Two batteries stand side by side on the floor of a pipe robot. A clamp plate presses on them from above; this part must stop them sliding at the bottom.

From the midpoint between the batteries:
- Each battery is 197 mm wide, 166 mm long, 131 mm high and weighs 6.4 kg. Their centres lie 101 mm left and right.
- Four posts carry the clamp plate. Their M5 studs enter the floor 206 mm left and right, 61 mm behind and 59 mm ahead.
- The hood's walls are 214 mm to each side. The rear bulkhead is 91 mm behind, and an upright panel 102 mm ahead.

If the robot tips on end, each battery pushes sideways with its full weight, 63 N. The batteries are dropped in from above by hand, and their cases vary by a few tenths of a millimetre. The inside is dry. Three a year.

With only 63 N a battery to hold, a low fence on the floor is enough. One flat piece with two windows sets both batteries at once, where separate stops would each need screws and aligning.

I laser-cut it from 6 mm 6061 plate and drill it. It measures 424 x 180 mm, which stays 2 mm inside the hood's walls and 1 mm off the rear bulkhead.

Each window is 198 x 167 mm. That gives a battery 0.5 mm all round, so it drops in by hand but cannot shift far. A 4 mm bar is left between the windows, and 6.5 mm strips in front and behind.

The side strips are 12 mm wide because the posts stand there. Their studs pass through 5.5 mm holes, and the posts clamp the frame to the floor, so it needs no screws of its own.

The part in build123d (millimetres):

```python
"""Battery frame. Locates both batteries on the floor

y points ahead, and the midpoint between the batteries lies at y = 106; z = 0 is the floor's top.
"""

from build123d import *

CLEAR = {3: 3.4, 4: 4.5, 5: 5.5, 6: 6.6, 8: 9, 10: 11}


def mirrored(*points):
    """The points and their images across x = 0."""
    return [(side * x, y) for x, y in points for side in (-1, 1)]


BATTERY = (197, 166, 131)
BATTERY_AT = mirrored((101, 106))
BATTERY_POSTS = mirrored((206, 45), (206, 165))
BATTERY_FRAME = (424, 180)
BATTERY_FRAME_T = 6


def over(points, z=0):
    return [Pos(x, y, z) for x, y in points]


DOWN = (Align.CENTER, Align.CENTER, Align.MAX)


def bored(places, d, depth):
    with Locations(*places):
        Cylinder(d / 2, depth, align=DOWN, mode=Mode.SUBTRACT)


with BuildPart() as frame:
    with BuildSketch():
        with Locations((0, BATTERY_AT[0][1])):
            RectangleRounded(*BATTERY_FRAME, 4)
        with Locations(*BATTERY_AT):
            Rectangle(BATTERY[0] + 1, BATTERY[1] + 1, mode=Mode.SUBTRACT)
    extrude(amount=BATTERY_FRAME_T)
    bored(over(BATTERY_POSTS, BATTERY_FRAME_T), CLEAR[5], BATTERY_FRAME_T)

result = frame.part
```
